Middle shell of a mini servo's case: walls z 4.5 to 12.7, outside 20.19 × 8.6 mm. Datum: base's middle, x along, z up. On the centre line:

- x −5.4: potentiometer, 6 across, top z 12, 1.2 lug toward −x; 2.4 bush to z 13.1. A gear above takes horn pushes at z 14.15.
- x −1.2: pin 1 × 8.5, top z 19.8, held by the upper cover from z 19.1; 63 N sideways at z 17.65.
- x 2.775: pin 0.6 × 4.5, top z 17.05, held by the upper cover too.
- x 5.85: motor, 6 across, front z 12.45, nose 2.2 × 0.8.

Pin gears start at z 13.35: the long pin's 6.65 across, the short pin's 1.9, and 4.85 from z 14.1. The motor's pinion starts at z 13.75. Axes within 0.02. Upper cover's cavity: 17.9 × 6.3 less 3.2 round each screw, plus circles 6.96, 6.96, 5.05 and 6 on the axes. Lower cover: step 0.62 in, 0.7 deep, none within 1.6 of screws; 2.7 slot at −x, floor z 1.08, for a lead of three 0.8 wires side by side. Screws, 1 mm, pass at (2.6, −3.4), (9.05, 2.7), (−8.5, 3.25). 50,000 yearly.

Four axes must keep their distances, so one piece holds them all: a 1.2 mm deck across the top of an open shell. It is injection moulded in ABS, with 1.15 mm walls and 0.5° of draft. The screws' passages thin the wall to 0.28 mm outside the front screw and 0.42 mm outside the other two. These strips, about 1 mm wide, are the shell's weakest places, and the first shots must show that they fill. The toolmaker corrects the four seats to their places after the first shots.

The long pin carries the side load, so its blind seat is 2 mm deep, in a block that runs down beside the potentiometer's pocket. The upper cover holds the pin's top and takes about 47 of the 63 N, which leaves 16 N for this seat. The short pin gets 0.8 mm. Both are light press fits, 0.015 and 0.01 mm, as ABS bears no more. The 6.06 mm pockets for motor and potentiometer leave a film for glue; the motor's nose and the sensor's bush do the locating.

A boss rises to z 14.15 under the gear on the potentiometer's axis, so horn pushes stay in the deck. The deck's edge follows the upper cover's cavity 0.03 mm clear, as a spigot. Below, a 0.6 mm lip enters the step, and a tongue leaves the lead 0.64 mm, a firm pinch.

The part in build123d (millimetres):

```python
"""Middle case."""

import math
from collections import namedtuple
from build123d import *

CASE_L = 20.19
CASE_W = 8.5
RIM_W = CASE_W + 0.1  # at the wide end of each shell; the width holds halfway up the draft
CORNER_R = 0.8
EDGE_R = 0.2
DRAFT = 0.5
SLOPE = math.tan(math.radians(DRAFT))
WALL = 1.15  # thick enough to fill in ABS
FLOOR = 1
BOTTOM_WALL = 1.05  # of the lower cover
LOWER_SEAM = 4.5
UPPER_SEAM = 12.7  # where the upper cover sits
LIP_T = 0.5  # half lap at the lower seam
LIP_H = 0.6
SEAM_PLAY = 0.03  # a side, at lip and spigot
DECK_TOP = 13.2
DECK_UNDER = 12
MOTOR_BOSS_TOP = 13.65
SPIGOT_TAPER = 30  # degrees, its lead-in
LEAD_IN = 0.15  # mouths of bores and pockets, a side and twice as deep
GEAR_ROOM, FIRST_WHEEL_ROOM = 0.13, 0.1  # round the tips of the teeth
SCREW_CLEAR_D = 1.1
SCREW_GROOVE_W = 1.25
SCREW_BOSS_D = 3.2
FRONT_SCREW = (2.6, -3.4, -90)
CORNER_SCREW = (9.05, 2.7, 0)  # a little way off the corner, so that the corner fills
REAR_SCREW = (-8.5, 3.25, 90)
SCREWS = [FRONT_SCREW, CORNER_SCREW, REAR_SCREW]
Gear = namedtuple("Gear", "module teeth shift addendum backlash", defaults=[0])
MAIN_CENTRES = 4.2  # of the last three stages
PRESSURE_ANGLE = 20
ALPHA = math.radians(PRESSURE_ANGLE)


def involute(angle):
    return math.tan(angle) - angle


def wheel_for(pinion, teeth, centres, backlash):
    """The wheel whose profile shift makes it mesh with the pinion at these centres."""
    half_sum = (pinion.teeth + teeth) / 2
    working = math.acos(pinion.module * half_sum * math.cos(ALPHA) / centres)
    shifts = half_sum * (involute(working) - involute(ALPHA)) / math.tan(ALPHA)
    return Gear(pinion.module, teeth, round(shifts - pinion.shift, 2), 1, backlash)


def tip_d(gear):
    return gear.module * (gear.teeth + 2 * (gear.shift + gear.addendum))


FINE_PINION = Gear(0.15, 10, 0.35, 1)  # brass, on the motor and on the short pin
FOURTH_PINION = Gear(0.3, 7, 0.4, 0.9)
FIRST_WHEEL = Gear(FINE_PINION.module, 31, -FINE_PINION.shift, 1, 0.03)
SECOND_WHEEL = Gear(FINE_PINION.module, 43, -FINE_PINION.shift, 1, 0.025)
OUTPUT_WHEEL = wheel_for(FOURTH_PINION, 20, MAIN_CENTRES, 0.015)  # shifted outward, as brass needs the thick root
WHEEL_ROOM_R = tip_d(OUTPUT_WHEEL) / 2 + GEAR_ROOM
MOTOR_CENTRES, SECOND_CENTRES = (wheel.module * (FINE_PINION.teeth + wheel.teeth) / 2 for wheel in (FIRST_WHEEL, SECOND_WHEEL))
OUTPUT_X = -5.4
LONG_PIN_X = OUTPUT_X + MAIN_CENTRES
SHORT_PIN_X = LONG_PIN_X + SECOND_CENTRES
MOTOR_X = SHORT_PIN_X + MOTOR_CENTRES
LONG_PIN_D = 1
LONG_PIN_Z = 11.3
SHORT_PIN_D = 0.6
SHORT_PIN_Z = 12.55
LONG_PIN_PRESS, SHORT_PIN_PRESS, BUSH_PRESS = 0.015, 0.01, 0.02  # as much as the ABS bears
PIN_SLIP = 0.01  # in the upper seats
PIN_PAD_W, PIN_PAD_H = 0.3, 0.15
THRUST_BOSS_D, THRUST_FACE_D, THRUST_BORE = 4.2, 2.4, 1.4  # under the gear on the potentiometer's axis
THRUST_BOSS_FLAT = 0.3  # from the axis, clear of the long pin's gear
END_PLAY = 0.15
WHEEL_GAP = 2 * END_PLAY  # between wheels that overlap
SECOND_WHEEL_B = 0.5
FIRST_Z = SECOND_Z = DECK_TOP + PIN_PAD_H
THIRD_Z = SECOND_Z + SECOND_WHEEL_B + WHEEL_GAP
MOTOR_D, MOTOR_L = 6, 10
MOTOR_FRONT = 12.45
MOTOR_EDGE_R = 0.7
MOTOR_NOSE_D = 2.2
MOTOR_PLAY = 0.06  # filled with glue
MOTOR_SEAT_L = 3.2
SEAT_WALL = 1.2
PAD_T = 0.05
POT_D = 6
POT_TOP = DECK_UNDER
POT_BUSH_D = 2.4
POT_LUG_W, POT_LUG_L = 1.2, 0.4
POT_PLAY = 0.06  # filled with glue
POT_SEAT_L = 1.5
BOARD_T = 0.6
BOARD_Z = MOTOR_FRONT - MOTOR_L - PAD_T - BOARD_T
WIRE_D = 0.8
WIRE_Z = (FLOOR + BOARD_Z) / 2
LEAD_NOTCH_W = 3 * WIRE_D + 0.3
LEAD_GRIP = 0.8 * WIRE_D  # between tongue and notch
LEAD_FLOOR = WIRE_Z - LEAD_GRIP / 2
ON_FLOOR = (Align.CENTER, Align.CENTER, Align.MIN)
HANGING = (Align.CENTER, Align.CENTER, Align.MAX)


def level(z):
    return Plane.XY.offset(z)


def edges_at(part, z):
    return ShapeList(e for e in part.edges() if abs(e.bounding_box().min.Z - z) < 1e-4 and abs(e.bounding_box().max.Z - z) < 1e-4)


def turned(profile):
    """A solid of revolution about z, from its (radius, z) corners."""
    with BuildPart(mode=Mode.PRIVATE) as blank:
        with BuildSketch(Plane.XZ):
            with BuildLine():
                Polyline(*profile, close=True)
            make_face()
        revolve(axis=Axis.Z)
    return blank.part


def seat(diameter, mouth, end, lead_in=LEAD_IN):
    """A bore about z with a lead-in, from the height of its mouth to that of its end."""
    r, throat = diameter / 2, mouth + math.copysign(2 * lead_in, end - mouth)
    return turned([(0, mouth), (r + lead_in, mouth), (r, throat), (r, end), (0, end)])


def drafted(outline, wide, narrow):
    """A prism that has this outline at the height wide, and leans in by the draft toward the height narrow."""
    with BuildPart(mode=Mode.PRIVATE) as prism:
        extrude(level(wide) * outline, amount=narrow - wide, dir=(0, 0, 1))
        draft(prism.faces().filter_by(Plane.XY, reverse=True), level(wide), math.copysign(DRAFT, narrow - wide))
    return prism.part


def case_outline(inset=0.0):
    with BuildSketch(mode=Mode.PRIVATE) as outline:
        RectangleRounded(CASE_L - 2 * inset, RIM_W - 2 * inset, max(CORNER_R - inset, 0.3))
    return outline.sketch


def screw_slots(width, way):
    """A slot with its round end on each case screw, running outward (1) or inward (-1)."""
    with BuildSketch(mode=Mode.PRIVATE) as slots:
        for x, y, out in SCREWS:
            with Locations(Location((x, y), out)):
                SlotCenterPoint((way, 0), (0, 0), width)
    return slots.sketch


def room_outline(wall):
    """Inside of the lower two shells; the screws run up grooves in its walls."""
    with BuildSketch(mode=Mode.PRIVATE) as room:
        add(case_outline(wall))
        add(screw_slots(SCREW_GROOVE_W, -1))
    return room.sketch


def lip_outline(play):
    """The half lap between middle case and bottom cover; it stops short of the screws."""
    with BuildSketch(mode=Mode.PRIVATE) as lip:
        add(case_outline(WALL - LIP_T - play))
        add(screw_slots(SCREW_BOSS_D - 2 * play, 1), mode=Mode.SUBTRACT)
    return lip.sketch


def notch_outline(depth, width):
    with BuildSketch(mode=Mode.PRIVATE) as notch:
        with Locations(((BOTTOM_WALL - CASE_L) / 2, 0)):
            Rectangle(depth, width)
    return notch.sketch


def end_outline(x, side):
    """One end of the case, as far as x and out to the middle of its walls."""
    with BuildSketch(mode=Mode.PRIVATE) as end:
        with Locations((x, 0)):
            Rectangle(CASE_L, CASE_W, align=(side, Align.CENTER))
        add(case_outline(WALL / 2), mode=Mode.INTERSECT)
    return end.sketch


def gear_room_outline(play=0.0):
    """Inside of the gear cover, hollowed for the wheels."""
    with BuildSketch(mode=Mode.PRIVATE) as room:
        add(case_outline(WALL + play))
        add(screw_slots(SCREW_BOSS_D + 2 * play, 1), mode=Mode.SUBTRACT)
        for x, radius in ((OUTPUT_X, WHEEL_ROOM_R), (LONG_PIN_X, WHEEL_ROOM_R), (SHORT_PIN_X, tip_d(FIRST_WHEEL) / 2 + FIRST_WHEEL_ROOM), (MOTOR_X, MOTOR_D / 2)):
            with Locations((x, 0)):
                Circle(radius - play)
    return room.sketch


def screw_places(z=0):
    return Locations(*[(x, y, z) for x, y, _ in SCREWS])


def rounded_can(diameter, length):
    """The motor's can, and its seat, hanging from z = 0"""
    with BuildPart(mode=Mode.PRIVATE) as can:
        Cylinder(diameter / 2, length, align=HANGING)
        fillet(edges_at(can, 0), MOTOR_EDGE_R)
    return can.part


with BuildPart() as case:
    add(drafted(case_outline(), LOWER_SEAM, UPPER_SEAM))
    # the deck rises into the gear cover as its spigot, and again over the motor
    spigot = gear_room_outline(SEAM_PLAY)
    extrude(level(UPPER_SEAM) * spigot, amount=DECK_TOP - LEAD_IN - UPPER_SEAM, dir=(0, 0, 1))
    extrude(level(DECK_TOP - LEAD_IN) * spigot, amount=LEAD_IN, dir=(0, 0, 1), taper=SPIGOT_TAPER)
    with BuildSketch(level(DECK_TOP)):
        with Locations((MOTOR_X, 0)):
            Circle(MOTOR_D / 2 - EDGE_R)
        with Locations((SHORT_PIN_X, 0)):
            Circle(tip_d(FINE_PINION) / 2 + 2 * GEAR_ROOM, mode=Mode.SUBTRACT)
    extrude(amount=MOTOR_BOSS_TOP - DECK_TOP)
    # lip
    add(drafted(lip_outline(0), LOWER_SEAM, LOWER_SEAM - LIP_H))
    add(drafted(room_outline(WALL), LOWER_SEAM - LIP_H, DECK_UNDER), mode=Mode.SUBTRACT)
    # tongue that clamps the lead
    add(drafted(notch_outline(BOTTOM_WALL, LEAD_NOTCH_W - 2 * SEAM_PLAY), LOWER_SEAM, LEAD_FLOOR + LEAD_GRIP))
    # motor seat
    mouth, bore = MOTOR_FRONT - MOTOR_SEAT_L, (MOTOR_D + MOTOR_PLAY) / 2
    with BuildPart():
        add(drafted(end_outline(MOTOR_X - MOTOR_D / 2 - SEAT_WALL, Align.MIN), DECK_UNDER, mouth))
        with Locations((MOTOR_X, 0, mouth)):
            Cone(bore + LEAD_IN, bore - LEAD_IN, 4 * LEAD_IN, align=ON_FLOOR, mode=Mode.SUBTRACT)
    with Locations((MOTOR_X, 0, MOTOR_FRONT)):
        add(rounded_can(MOTOR_D + MOTOR_PLAY, MOTOR_SEAT_L), mode=Mode.SUBTRACT)
    with Locations((MOTOR_X, 0)):
        add(seat(MOTOR_NOSE_D + PIN_SLIP, MOTOR_FRONT, MOTOR_BOSS_TOP), mode=Mode.SUBTRACT)
    # potentiometer pocket with its keyway, and the boss under the long pin
    mouth, bore = POT_TOP - POT_SEAT_L, (POT_D + POT_PLAY) / 2
    add(drafted(end_outline(LONG_PIN_X + SEAT_WALL, Align.MAX), DECK_UNDER, mouth))
    with Locations((OUTPUT_X, 0)):
        add(turned([(0, mouth), (bore + POT_PLAY / 2, mouth), (bore, POT_TOP), (0, POT_TOP)]), mode=Mode.SUBTRACT)
        add(seat(POT_BUSH_D - BUSH_PRESS, POT_TOP, DECK_TOP), mode=Mode.SUBTRACT)
    with Locations((OUTPUT_X - POT_D / 2, 0, POT_TOP)):
        Box(2 * POT_LUG_L + POT_PLAY, POT_LUG_W + POT_PLAY, POT_SEAT_L, align=HANGING, mode=Mode.SUBTRACT)
    # the gear on the potentiometer's axis rests on this boss, so that a push on the horn goes into the deck and not into the potentiometer
    with BuildPart():
        with Locations((OUTPUT_X, 0)):
            add(turned([(THRUST_BORE / 2, DECK_TOP), (THRUST_BOSS_D / 2, DECK_TOP), (THRUST_BOSS_D / 2, THIRD_Z - PIN_PAD_H), (THRUST_FACE_D / 2, THIRD_Z), (THRUST_BORE / 2, THIRD_Z)]))
        split(bisect_by=Plane.YZ.offset(OUTPUT_X + THRUST_BOSS_FLAT), keep=Keep.BOTTOM)
    # thrust pads and seats of the gear pins
    for x, pin, press, foot in ((LONG_PIN_X, LONG_PIN_D, LONG_PIN_PRESS, LONG_PIN_Z), (SHORT_PIN_X, SHORT_PIN_D, SHORT_PIN_PRESS, SHORT_PIN_Z)):
        with Locations((x, 0, DECK_TOP)):
            Cylinder(pin / 2 + PIN_PAD_W, PIN_PAD_H, align=ON_FLOOR)
        with Locations((x, 0)):
            add(seat(pin - press, SECOND_Z, foot, pin / 12), mode=Mode.SUBTRACT)
    radius = SCREW_CLEAR_D / 2
    with screw_places():
        add(turned([(0, LOWER_SEAM), (radius + (UPPER_SEAM - LOWER_SEAM) * SLOPE, LOWER_SEAM), (radius, UPPER_SEAM), (0, UPPER_SEAM)]), mode=Mode.SUBTRACT)

result = case.part
```
